This cover closes the front of a tube-launched quadcopter over its battery. It comes off by hand for each battery change. Heights count from its rim.

- Rim: meets a shell 114.8 mm across.
- Shell lip inside the rim: 108.6 mm across, 7 mm high. It has four 19° entry gaps, each leading 24° round into a groove 3.3 mm high. Sprung catches lock whatever lies in the groove. Nothing may reach in past the lip's inner radius, 52.3.
- Contents: battery 70 × 35 mm, top at 42.5; a satellite receiver reaching 30 mm from the axis, top at 52.5; a switch tower 16.4 × 12 mm, top at 70.
- A 12 mm button on the axis, from 74.8 to 81.5, moves 1 mm and must stay free.
- The receiver must hear through the cover. Warm air should get out at the top.
- Launch at 16 g; it carries only itself. 20 a year.

Radio has to pass, so the cover is plastic: PETG, printed rim down in 0.1 mm layers for a smooth ogive. One support under the tip comes out through the open rim.

The curve follows the contents inward as it rises, over 75 mm, with a wall of about 2.2 mm. The tip ends below the button's top, which stands 6.5 mm proud for a thumb.

The tip's opening is 13.2 mm across. That leaves 0.6 mm round the button, enough to keep it free and to let some warm air out.

At the rim, a 109.2 mm bore slides over the lip with 0.3 mm of play. Four lugs, 18° wide and 3 mm high, drop through the entry gaps and turn into the grooves. They reach in to radius 52.5, just short of the lip's inner face. No loose fastener or lead is needed.

The model, in CadQuery:

```python
"""Nose. Here z counts from the craft's tail, so the rim lies at SEAM_Z."""

import cadquery as cq

SEAM_Z = 163.5
SEAM_R = 57.4
NOSE_OUT = [(SEAM_R, SEAM_Z), (54.2, 180), (47.8, 196.5), (39.4, 210), (28.2, 223.5), (16, 233.5), (7.5, 238.5)]
NOSE_IN = [(53.4, 174), (51.9, 180), (45.8, 195.5), (37.6, 208.6), (26.6, 221.9), (14.5, 231.7), (6.6, 237.2)]  # it ends 0.6 round the button, where warm air leaves
TIP_Z = NOSE_OUT[-1][1]
FIT = 0.2
SLIDE = 0.3
LIP_R, LIP_T, LIP_H = 54.3, 2, 7  # bayonet lip under the nose
LUG_ANGLE = 18
LUG_H = 3


def sector(r0, r1, z0, z1, start, angle):
    return (
        cq.Workplane("XZ")
        .polyline([(r0, z0), (r1, z0), (r1, z1), (r0, z1)])
        .close()
        .revolve(angle, (0, 0, 0), (0, 1, 0))
        .rotate((0, 0, 0), (0, 0, 1), start)
    )


bore = LIP_R + SLIDE
result = (
    cq.Workplane("XZ")
    .moveTo(*NOSE_OUT[0])
    .spline(NOSE_OUT[1:], includeCurrent=True)
    .lineTo(NOSE_IN[-1][0], TIP_Z)
    .lineTo(*NOSE_IN[-1])
    .spline(NOSE_IN[-2::-1], includeCurrent=True)
    .lineTo(bore, SEAM_Z + LIP_H + 0.3)
    .lineTo(bore, SEAM_Z)
    .close()
    .revolve(360, (0, 0, 0), (0, 1, 0))
)
lug = sector(LIP_R - LIP_T + FIT, bore + 1, SEAM_Z, SEAM_Z + LUG_H, -LUG_ANGLE / 2, LUG_ANGLE)
for i in range(4):
    result = result.union(lug.rotate((0, 0, 0), (0, 0, 1), 90 * i))
```
